- Rear wall of a loader crane's hollow column. Hoses rise inside it.
- Datum: the slewing axis; y rearward, z from the ground.
- Two side plates, 12 thick, have their inner faces at x = ±68. Near the foot they reach from y = -70 to 150. Their rear edge is upright up to z = 1663, where the front edge has leaned back to y = 13.
- The column stands on a foot plate whose top is at z = 754.
- A pivot tube 80 across passes through the sides at y = 130, z = 1803.
- A front wall, 10 thick, joins the sides near y = -57 at the foot.
- The boom's lift cylinder stands on the foot ahead of the column, so the boom pulls the pivot upward, with 98 kN at most.
- 30 a year; wet mine.

The pivot's pull acts 90 mm behind the middle of the column's foot, so this wall is the tension flange of a box. With 10 mm plate here, the box at the foot has 8000 mm² and a second moment of about 47 × 10⁶ mm⁴. The wall sees 98000 / 8000 + 98000 × 90 × 102 / (47 × 10⁶) = 31 MPa there, and by the same sum 38 MPa at z = 1663, where the column is slimmest. That is easy for S355 and leaves room for shock.

It is a plain rectangle, 136 × 989 mm, laser-cut with no holes. It fits between the side plates and stands 8 mm inside their rear edges, so each seam is a fillet weld laid in an open corner with no edge to prepare.

I stop it at z = 1743, 20 mm below the pivot tube. The tube is then welded to the side plates alone.

CAD program (CadQuery, mm):

```python
"""Column back, drawn lying flat: x is the brief's x, y is the height above the ground, and z runs forward from the wall's rear face, which stands 142 behind the slewing axis."""

import cadquery as cq

FRAME_TOP = 640
DECK_T = 25
DECK_TOP = FRAME_TOP + DECK_T
RING_H = 70
SEAT_DEPTH = 3
RING_Z = DECK_TOP - SEAT_DEPTH
FOOT_T = 25
FOOT_Z = RING_Z + RING_H - SEAT_DEPTH
FOOT_TOP = FOOT_Z + FOOT_T
COLUMN_HALF, COLUMN_SIDE_T, COLUMN_WEB_T = 80, 12, 10
PIVOT = (130, 1803)

COLUMN_IN = COLUMN_HALF - COLUMN_SIDE_T


def make_column_back():
    return cq.Workplane("XY", origin=(0, FOOT_TOP, 0)).box(
        2 * COLUMN_IN, PIVOT[1] - 60 - FOOT_TOP, COLUMN_WEB_T, centered=(True, False, False)
    )


result = make_column_back()
```
